Please design the beam that carries the two tail casters of a 1,000 kg rack robot. The datum is the robot's centre on the floor, x toward the tail.

The beam lies on two 12 mm steel webs, inner faces at y ±120, with their top edges at z 100. Those edges come down from a higher part in a radius that ends at x 360; keep welds behind x 370. A 6 mm wall between the webs, at x 386, also reaches z 100.

The caster plates, 80 x 104 mm, bolt up against z 100 at x 390, y ±220, each with four M8 screws on 60 x 84 mm. One caster may have to carry 7 kN, if the other hangs over a hollow while the robot speeds up. A 14 kg battery stands on top, held by M6 screws at x 386 and 434, y ±232; it can sit up to 20 mm above the webs. Yearly need: 2,000.

The casters hang outside the webs, so the beam is a cantilever on each side. From the web's outer face to the caster is 88 mm: 7 kN x 88 mm = 616 Nm. The beam is 104 mm wide there and 15 mm thick, which gives 616,000 / 3,900 = 158 MPa. S355 carries that and welds to the webs.

The beam is laser-cut in one flat piece. Its front edge lies at x 372 where it crosses the webs, so the weld starts 12 mm behind the end of their radius. Outside the webs the edge runs forward to x 346, to back the whole caster plate. Between them the beam narrows to 44 mm in the middle, over the tie wall, which shares the bending there.

The 15 mm also holds the M8 and M6 threads, so no nuts are needed under the battery. They are tapped after welding, when the beam has stopped moving.

The part in FreeCAD (millimetres):

```python
"""Tail beam. Its front edge sweeps back where it crosses the webs.
The origin lies on its underside, at the robot's x 390, y 0, z 100."""

import FreeCAD as App
import Part
from FreeCAD import Vector


def four(x, y, centre=(0, 0)):
    """The corners of a rectangle, x and y to each side."""
    return [(centre[0] + a * x, centre[1] + b * y) for a in (1, -1) for b in (1, -1)]


SIDES = (1, -1)  # right (+y), left (-y)
WEB_Y = 120
WEB_T = 12
WEB_OUT = WEB_Y + WEB_T
BEAM_WELD_X = 372
BEAM_T = 15
CASTER_X = 390
CASTER_Y = 220
CASTER_SCREWS = four(30, 42)
BEAM_TAPS = [(x, y + s * CASTER_Y) for s in SIDES for x, y in CASTER_SCREWS]
BATTERY = (410, 0)
BATTERY_SCREWS = four(24, 232)


def figure(corners, height):
    """A polygon as a plate; a third number rounds that corner."""
    points = [Vector(c[0], c[1], 0) for c in corners]
    plate = Part.Face(Part.makePolygon(points + points[:1])).extrude(Vector(0, 0, height))
    for x, y, radius in (c for c in corners if len(c) == 3):
        middle = Vector(x, y, height / 2)
        edges = [e for e in plate.Edges if e.CenterOfMass.distanceToPoint(middle) < 0.01]
        plate = plate.makeFillet(radius, edges)
    return plate


def rods(diameter, z0, z1, places=((0, 0),)):
    return [Part.makeCylinder(diameter / 2, z1 - z0, Vector(x, y, z0)) for x, y in places]


def about(centre, places):
    return [(centre[0] + x, centre[1] + y) for x, y in places]


BATTERY_TAPS = about((BATTERY[0] - CASTER_X, 0), BATTERY_SCREWS)

waist = BEAM_WELD_X - CASTER_X
half = [(waist, WEB_OUT + 18, 15), (-44, 168, 12), (-44, 276, 10), (50, 276, 10), (86, 222, 10), (86, WEB_Y - 14, 10), (26, WEB_Y - 50, 30)]
beam = figure(half + [(x, -y, r) for x, y, r in half[::-1]], BEAM_T)
beam = beam.cut(rods(8, 0, BEAM_T, BEAM_TAPS) + rods(6, 0, BEAM_T, BATTERY_TAPS))

result = beam
Part.show(result)
```
